A small camera on a drone is tilted by hand and then clamped. This part closes the back of its case and carries it on the pivot. The datum is the tilt axis.

The fixed bracket has two ears, 8 mm apart and rounded to 4.5 mm radius about the axis, with an M3 pivot bolt through them. The camera must swing from straight down to level. The case is 45 x 38 mm with an open back. Its M2 screws come through at (±20, ±16.5) mm from the middle and stand 4 mm out of the open face. Inside, a 28 mm square camera board rests on a ledge, its upper face 6 mm below the open face, and must be kept from lifting. Its cable socket stands 8 mm off centre.

The tilting head weighs about 45 g and shakes with the rotors. 40 a year.

Friction holds the tilt: the pivot bolt squeezes the lug between the ears. A powder part comes out a tenth or two off size, so a lug as wide as the 8 mm space would have no play and might jam. It is therefore 7.8 mm wide, and the bolt draws each ear in by 0.1 mm to grip it. The load is small: 45 g at three times its weight, some 20 mm from the axis, is about 0.03 N m.

The plate starts 7 mm from the axis, which clears the ears' 4.5 mm radius by 2.5 mm as the head swings. It is 4 mm thick, the length of screw that stands out of the case, and has 3 mm holes for M2 heat-set inserts. At 47 x 40 mm it overlaps the case by 1 mm all round.

Four pegs, 3 mm thick and 6 mm long, reach down to the board's corners at ±12 mm and hold it on its ledge, clear of the socket. Lug, plate and pegs come out as one piece in PA12 powder.

The model, in CadQuery:

```python
"""Camera back. The origin is the tilt axis; the camera looks along -z."""

import cadquery as cq

M3_CLEAR = 3.4
CAMERA = (45, 38, 21)
CAMERA_BACK_Z = -7
CAMERA_BACK_T = 4
CAMERA_LUG = 7.8  # 0.1 clear of each ear, until the pivot bolt draws them in
CAMERA_SCREWS = [(sx * 20, sy * 16.5) for sx in (1, -1) for sy in (1, -1)]
CAMERA_BOARD = 28

back = (
    cq.Workplane("XY", origin=(0, 0, CAMERA_BACK_Z))
    .rect(CAMERA[0] + 2, CAMERA[1] + 2)
    .extrude(-CAMERA_BACK_T)
    .edges("|Z")
    .fillet(2.5)
    .faces(">Z")
    .workplane()
    .pushPoints(CAMERA_SCREWS)
    .hole(3)
)

lug = (
    cq.Workplane("YZ")
    .moveTo(-4.5, CAMERA_BACK_Z)
    .lineTo(-4.5, 0)
    .threePointArc((0, 4.5), (4.5, 0))
    .lineTo(4.5, CAMERA_BACK_Z)
    .close()
    .moveTo(0, 0)
    .circle(M3_CLEAR / 2)
    .extrude(CAMERA_LUG / 2, both=True)
)

# hold the board down
posts = (
    cq.Workplane("XY", origin=(0, 0, CAMERA_BACK_Z - CAMERA_BACK_T))
    .rarray(CAMERA_BOARD - 4, CAMERA_BOARD - 4, 2, 2)
    .circle(1.5)
    .extrude(-6)
)

result = back.union(lug).union(posts)
```
